Squads want to fix accessories with M4 screws on top of their robot, and the carrying handles need a firm footing on its 5 mm deck. One rail on each side does both jobs. With y measured rearward from the hull's middle, a handle stands on the rail and has M4 threads in its feet at y = -19 and 87 mm; its feet are 12 mm across. The arm's turret sweeps over the rail 8 mm above the deck, and the heads of the deck's own screws begin 6.4 mm outboard of the rail's centre line. One handle may have to carry the whole robot, 324 N. That makes 200 rails a year, used outdoors.

The turret decides the height: 7 mm leaves 1 mm under it. The width is 12 mm, as wide as the handle's feet, and it passes the deck screws' heads by 0.4 mm. So the rail is a plain bar, 193 mm long, milled from 6061 and anodised.

The handle's two screws come from below, through deck and rail, into its feet. They clamp the rail between, so it stiffens the thin deck. Six M4 threads go right through the rail, which gives them 7 mm of hold. Five are for accessories, in groups at 20 mm pitch; the front two of these lie under the turret's sweep, and on the left rail one of them holds the deck's stay instead, by a screw from below that ends inside the rail. Even an M4 button head, 2.2 mm high, is too tall for the 1 mm there, so whatever is fixed to these two from above must come off, screws and all, before the turret turns. The one at y = -85 takes a screw from below that holds the rail's front end down.

CAD program (build123d, mm):

```python
"""Deck rail."""

import math
from build123d import *

CLEAR = {2: 2.4, 2.5: 2.9, 3: 3.4, 4: 4.5, 5: 5.5, 6: 6.6, 8: 9}  # ISO 273, medium
HANDLE_Y = 34
HANDLE_SPAN = 106
DECK_RAIL_W, DECK_RAIL_FROM, DECK_RAIL_TO, DECK_RAIL_SCREW = 12, -97, 96, -85
DECK_RAIL_H = 7
ACCESSORY_HOLES = (-65, -45, 14, 34, 54)
CUT = Mode.SUBTRACT


def face_of(edges):
    face = Face(Wire(edges))
    return face if face.normal_at().Z > 0 else -face


def outline(*corners, bevel=False):
    """A closed sketch through corners (x, y) or (x, y, radius); with bevel the third size is a chamfer."""
    points, bends = [Vector(c[:2]) for c in corners], []
    for k, corner in enumerate(corners):
        here, size = points[k], corner[2] if len(corner) > 2 else 0
        back, on = (points[k - 1] - here).normalized(), (points[(k + 1) % len(points)] - here).normalized()
        half = math.radians(back.get_angle(on)) / 2
        run = size if bevel else size / math.tan(half)
        crown = here + (back + on).normalized() * (size / math.sin(half) - size) if size and not bevel else None
        bends.append((here + back * run, crown, here + on * run))
    edges = []
    for (start, crown, end), following in zip(bends, bends[1:] + bends[:1]):
        if (end - start).length > 1e-6:
            edges.append(Edge.make_line(start, end) if crown is None else Edge.make_three_point_arc(start, crown, end))
        if (following[0] - end).length > 1e-6:
            edges.append(Edge.make_line(end, following[0]))
    return face_of(edges)


def rectangle(x0, x1, y0, y1, r=0):
    return outline((x0, y0, r), (x1, y0, r), (x1, y1, r), (x0, y1, r))


def half_section(*corners):
    """Half the section of a turned piece, through corners (diameter, z) or (diameter, z, chamfer)."""
    return Plane.XZ * outline(*[(c[0] / 2, *c[1:]) for c in corners], bevel=True)


def slab(sketch, z0, z1, mode=Mode.ADD):
    extrude(Pos(0, 0, z0) * sketch, z1 - z0, dir=(0, 0, 1), mode=mode)


def block(x0, x1, y0, y1, z0, z1, r=0, mode=Mode.ADD):
    slab(rectangle(x0, x1, y0, y1, r), z0, z1, mode)


def on_face(face, level, spots=((0, 0),)):
    """Places on the face that looks along "+x" ... "-z" and lies at level, z outward; spots give the other two coordinates in the order x, y, z."""
    axis = "xyz".index(face[1])
    normal = [(1 if face[0] == "+" else -1) * (k == axis) for k in range(3)]
    return [Plane((*spot[:axis], level, *spot[axis:]), (0, 1, 0) if axis == 0 else (1, 0, 0), normal).location for spot in spots]


def bore(places, *steps):
    """A stepped hole at each place, through (diameter, depth) from the mouth down."""
    tool = Solid.revolve(half_section((0, 0), *[(d, -depth) for d, depth in steps], (0, -steps[-1][1])), 360, Axis.Z)
    with Locations(*places):
        add(tool, mode=CUT)


def drilled(places, d, depth):
    bore(places, (d, 0), (d, depth))


def tapped(places, size, depth):
    drilled(places, size, depth)


def clearance(places, size, depth):
    drilled(places, CLEAR[size], depth)


def deck_rail_holes():
    return [(0, DECK_RAIL_SCREW)] + [(0, HANDLE_Y + s * HANDLE_SPAN / 2) for s in (-1, 1)]


with BuildPart() as rail:
    block(-DECK_RAIL_W / 2, DECK_RAIL_W / 2, DECK_RAIL_FROM, DECK_RAIL_TO, 0, DECK_RAIL_H)
    tapped(on_face("+z", DECK_RAIL_H, [(0, y) for y in (DECK_RAIL_SCREW, *ACCESSORY_HOLES)]), 4, DECK_RAIL_H)
    clearance(on_face("+z", DECK_RAIL_H, deck_rail_holes()[1:]), 4, DECK_RAIL_H)

result = rail.part
```
